- **Purpose:** the fixed mark against which the degree scale on a rotating platen's rim is read.
- **Datum:** the platen's axis, and the top of the curved rail that carries the part.
- **Rim:** 200 mm radius. It starts 5 mm above the rail's top. Its degree lines run up from there, 1 degree apart.
- **Rail:** 219 to 243 mm radius, with a curved groove 10 mm wide and 3 mm deep along 231 mm radius.
- **Fixing point:** an M6 thread in the rail, also at 231 mm, 7 degrees round from the nominal zero. A thumb screw with a 15 mm head and a 26 mm shank fits it.
- **Adjustment:** the mark must shift at least 3 degrees either way round the platen, by hand, and stay at the same distance from the rim.
- **Viewing:** from above and outside.
- **Conditions:** chips, coolant, occasional knocks; no working load.
- **Made per year:** 120.

Reading without parallax means bringing the line close to the scale at its own height. The nose ends at 201 mm radius, 1 mm from the rim. Its top slopes down at 34 degrees from 16 mm to about 5 mm, where the degree lines begin. 

The line is 1 mm wide and 0.25 mm deep. It is cut on the slope in the same set-up, with the part on an angle plate.

To keep that 1 mm gap while the mark shifts, a curved tongue 9.8 mm wide and 2.5 mm deep runs in the rail's groove. A curved slot, 6.2 mm wide, gives 4 degrees each way round the thumb screw. The body is 16 mm thick, which leaves 10 mm of the 26 mm shank to enter the rail.

I mill it from C45 flat bar, which survives knocks, and blacken it to cut glare and slow rust.

The part in build123d (millimetres):

```python
"""Pointer."""

from math import cos, radians, sin
from build123d import *

UP = (0, 0, 1)


def polar(r, angle, *z):
    return (r * cos(radians(angle)), r * sin(radians(angle)), *z)


TICK_DEPTH = 0.25
RAIL_R = 231
RAIL_ENDS = (-4, 18.7)
GUIDE_W = 10
GUIDE_DEPTH = 3
POINTER_RS, POINTER_ENDS, POINTER_H, POINTER_NOSE, POINTER_SLOPE, POINTER_SCREW, POINTER_TRAVEL = (217, 241), (-1.7, 15.2), 16, 201, 34, 7, 4


def arc_band(inner, outer, start, end):
    with BuildSketch(mode=Mode.PRIVATE) as shape:
        with BuildLine():
            a, b = (CenterArc((0, 0), r, start, end - start) for r in (outer, inner))
            Line(a @ 0, b @ 0)
            Line(a @ 1, b @ 1)
        make_face()
    return shape.sketch


def pointer_outline():
    with BuildSketch(mode=Mode.PRIVATE) as outline:
        with BuildLine():
            back = CenterArc((0, 0), POINTER_RS[1], POINTER_ENDS[0], POINTER_ENDS[1] - POINTER_ENDS[0])
            front = CenterArc((0, 0), POINTER_RS[0], POINTER_ENDS[1], 3 - POINTER_ENDS[1])
            Line(back @ 1, front @ 0)
            Polyline(front @ 1, (POINTER_NOSE, 3), (POINTER_NOSE, (back @ 0).Y), back @ 0)
        make_face()
        fillet(outline.vertices().sort_by_distance(front @ 1)[0], 6)
    return outline.sketch


def pointer_slot():
    with BuildSketch(mode=Mode.PRIVATE) as slot:
        SlotArc(Edge.make_three_point_arc(*[polar(RAIL_R, POINTER_SCREW + s * POINTER_TRAVEL) for s in (-1, 0, 1)]), 6.2)
    return slot.sketch


POINTER_BEVEL = Plane((POINTER_RS[0], 0, POINTER_H)).rotated((0, -POINTER_SLOPE, 0))

with BuildPart() as pointer:
    extrude(pointer_outline(), POINTER_H, dir=UP)
    with BuildSketch():  # tongue in the rail's groove
        add(pointer_outline())
        add(arc_band(RAIL_R - GUIDE_W / 2 + 0.1, RAIL_R + GUIDE_W / 2 - 0.1, *RAIL_ENDS), mode=Mode.INTERSECT)
    extrude(amount=0.5 - GUIDE_DEPTH)
    extrude(pointer_slot(), POINTER_H, both=True, mode=Mode.SUBTRACT)
    with BuildSketch(POINTER_BEVEL):
        with Locations((-10, 0)):
            SlotCenterToCenter(44, 20, rotation=90)
    extrude(amount=POINTER_H, mode=Mode.SUBTRACT)
    with BuildSketch(POINTER_BEVEL):  # index line
        with Locations((-12, 0)):
            SlotOverall(20, 1)
    extrude(amount=-TICK_DEPTH, mode=Mode.SUBTRACT)

result = pointer.part
```
